Design the left leg of a cat-shaped walking robot. It stays level while every point runs in a 20 mm radius circle at 300 rpm. Origin: midway between the lower pins, on the leg's inner face.

- Three pins: 37.5 ahead, 37.5 behind, and 103 above. Each runs in a plain bush, 8 outside and 10 long, with a 1 mm flange on the inner face.
- Each pin ends 11.7 outward from the inner face, under a 9 mm washer that keeps the leg on. End play 0.2 each way.
- A rubber sole, 154 x 10 x 4, is glued underneath; its lower face runs 19 below the pins.
- Nothing may pass inside the inner face. Stay within 95 ahead, 110 behind, 130 above and 30 outward.
- Landings: 440 N at each lower pin; 200 N from the side.
- It must look like a cat's leg with a paw. Light; two a year.

Three pins call for a triangle, and a paw calls for a free shape, so I print it in PETG. It lies flat, so the layers follow the struts and bending doesn't pull them apart.

Two 12 mm struts rise from the foot to the upper pin, round an open window that saves weight. The foot is 21.7 mm deep at its thinnest, 15 below the pins and 6.7 above, where the window's lowest corner is rounded. If a landing hits it midway between the pins, 880 N × 75 mm / 4 bends it to about 14.5 MPa in a solid section; the sparse infill raises that, so it needs a drop test.

The leg is 14.5 mm thick. That leaves room for a 9.2 mm deep bush seat and, from outside, an 11 mm recess 3 mm deep for the washer. Its floor is at 11.5 mm, which gives the 0.2 mm of play. The seats are reamed to 7.97 mm for a press fit.

Only the paw swells to 22 mm, with two shallow grooves between its toes.

CAD program (CadQuery, mm):

```python
"""Left leg. Drawn from the middle between its lower pins."""

import math
import cadquery as cq


def cos(angle):
    return math.cos(math.radians(angle))


def tan(angle):
    return math.tan(math.radians(angle))


PRESS = 0.03
CRANK_Y, CRANK_Z, EAR_AXLE_Z = 37.5, 34, 137
LEG_T, PAW_T = 14.5, 22
LEG_EDGE, LEG_CHAMFER = 3.5, 1.5
APEX_V, APEX_R, APEX_RISE = EAR_AXLE_Z - CRANK_Z, 9, 3.5
FRONT_LEAN, REAR_LEAN, STRUT_W, STRUT_FOOT = 21.5, 33, 12, 80
LEG_BELOW = 15  # from the lower pins to the underside
LEG_WINDOW_V, LEG_WINDOW_R = (3, 34, 24), (16, 4, 9, 4)  # heights of floor, rear and front corner; radii, the top third
PAW_TOE, PAW_HUMP, PAW_WRIST = (-76, 7 - LEG_BELOW, 7), (-57, 12.5 - LEG_BELOW, 12.5), -47  # two circles, and where it ends
PAW_BLEND = 7.3
TOE_GROOVE, TOE_DEPTH, TOE_ARC = 3, 0.6, (130, 135)
HEEL = [(52, -LEG_BELOW, 0), (110, -LEG_BELOW, 10), (70, 31, 6), (52, 31, 0)]
LEG_PINS = [(-CRANK_Y, 0), (CRANK_Y, 0), (0, APEX_V)]
PIN_RECESS, PIN_BORE = (11, 3), 6.6
BUSH = (6, 8, 10, 12, 1)  # bore, outside, length, flange, flange thickness
END_PLAY = 0.2


def rounded(corners, height):
    """A prism on a polygon whose corners (u, v, r) each have a radius of their own."""
    prism = cq.Workplane("XY").polyline([(u, v) for u, v, r in corners]).close().extrude(height)
    for u, v, r in corners:
        if r:
            prism = prism.edges(cq.selectors.NearestToPointSelector((u, v, height / 2))).fillet(r)
    return prism


crown = APEX_V + APEX_RISE


def front(v, inset=0):
    return -(APEX_R - inset) / cos(FRONT_LEAN) - (crown - v) * tan(FRONT_LEAN), v


def rear(v, inset=0):
    return (APEX_R - inset) / cos(REAR_LEAN) + (crown - v) * tan(REAR_LEAN), v


def peak(inset=0):
    return rear(crown + (rear(crown, inset)[0] - front(crown, inset)[0]) / (tan(FRONT_LEAN) + tan(REAR_LEAN)), inset)


foot = rear(crown - (STRUT_FOOT - rear(crown)[0]) / tan(REAR_LEAN))
window = [(0, LEG_WINDOW_V[0]), rear(LEG_WINDOW_V[1], STRUT_W), peak(STRUT_W), front(LEG_WINDOW_V[2], STRUT_W)]
seat, depth = BUSH[1] - PRESS, BUSH[2] - BUSH[4] + END_PLAY

leg = rounded([(*front(-LEG_BELOW), 0), (STRUT_FOOT, -LEG_BELOW, 0), (*foot, 0), (*peak(), APEX_R)], LEG_T)
leg = leg.faces(">Z").edges().filter(lambda e: e.Center().y > 0).fillet(LEG_EDGE)
leg = leg.faces("<Z").edges().filter(lambda e: e.Center().y > 0).chamfer(LEG_CHAMFER)
leg = leg.cut(rounded([(*corner, r) for corner, r in zip(window, LEG_WINDOW_R)], LEG_T))
leg = leg.newObject(leg.faces(">Z").val().innerWires()[0].Edges()).chamfer(1)

heel = (
    rounded(HEEL, LEG_T)
    .faces(">Z")
    .edges()
    .filter(lambda e: e.Center().x > HEEL[0][0] + 1 and e.Center().y > 0.1 - LEG_BELOW)
    .chamfer(0.6)
)

# the strut's rounded edge stops at the paw
wrist = (
    cq.Workplane("XY")
    .box(2 * LEG_EDGE, 2 * PAW_HUMP[2], LEG_T, centered=False)
    .translate((PAW_WRIST, -LEG_BELOW, 0))
)

# both circles of the paw rest on the underside; a tangent runs over their tops
slope = 2 * math.atan2(PAW_HUMP[1] - PAW_TOE[1], PAW_HUMP[0] - PAW_TOE[0])


def touch(u, v, r):
    """Where the upper tangent touches a circle."""
    return u - r * math.sin(slope), v + r * math.cos(slope)


paw = (
    cq.Workplane("XY")
    .moveTo(PAW_WRIST, -LEG_BELOW)
    .lineTo(PAW_TOE[0], -LEG_BELOW)
    .tangentArcPoint(touch(*PAW_TOE), relative=False)
    .lineTo(*touch(*PAW_HUMP))
    .tangentArcPoint((PAW_HUMP[0], PAW_HUMP[1] + PAW_HUMP[2]), relative=False)
    .lineTo(PAW_WRIST, PAW_HUMP[1] + PAW_HUMP[2])
    .close()
    .extrude(PAW_T)
    .faces(">Z")
    .edges(">X")
    .fillet(PAW_BLEND)
)
# grooves between the toes
grooves = (
    cq.Workplane("XZ")
    .pushPoints([(PAW_TOE[2] + TOE_GROOVE - TOE_DEPTH, k * PAW_T / 3) for k in (1, 2)])
    .circle(TOE_GROOVE)
    .revolve(TOE_ARC[1], (0, 0, 0), (0, 1, 0))
    .rotate((0, 0, 0), (0, 0, 1), TOE_ARC[0])
    .translate((PAW_TOE[0], PAW_TOE[1], 0))
)
paw = paw.cut(grooves)

leg = leg.union(heel).union(wrist).union(paw)

# bush seat from below, pin bore, and recess from above
pin_hole = (
    cq.Workplane("XZ")
    .polyline([
        (0, 0),
        (seat / 2 + 0.4, 0),
        (seat / 2, 0.4),
        (seat / 2, depth),
        (PIN_BORE / 2, depth + 1),
        (PIN_BORE / 2, LEG_T - PIN_RECESS[1]),
        (PIN_RECESS[0] / 2, LEG_T - PIN_RECESS[1]),
        (PIN_RECESS[0] / 2, LEG_T),
        (0, LEG_T),
    ])
    .close()
    .revolve(360, (0, 0, 0), (0, 1, 0))
)
for u, v in LEG_PINS:
    leg = leg.cut(pin_hole.translate((u, v, 0)))

result = leg
```
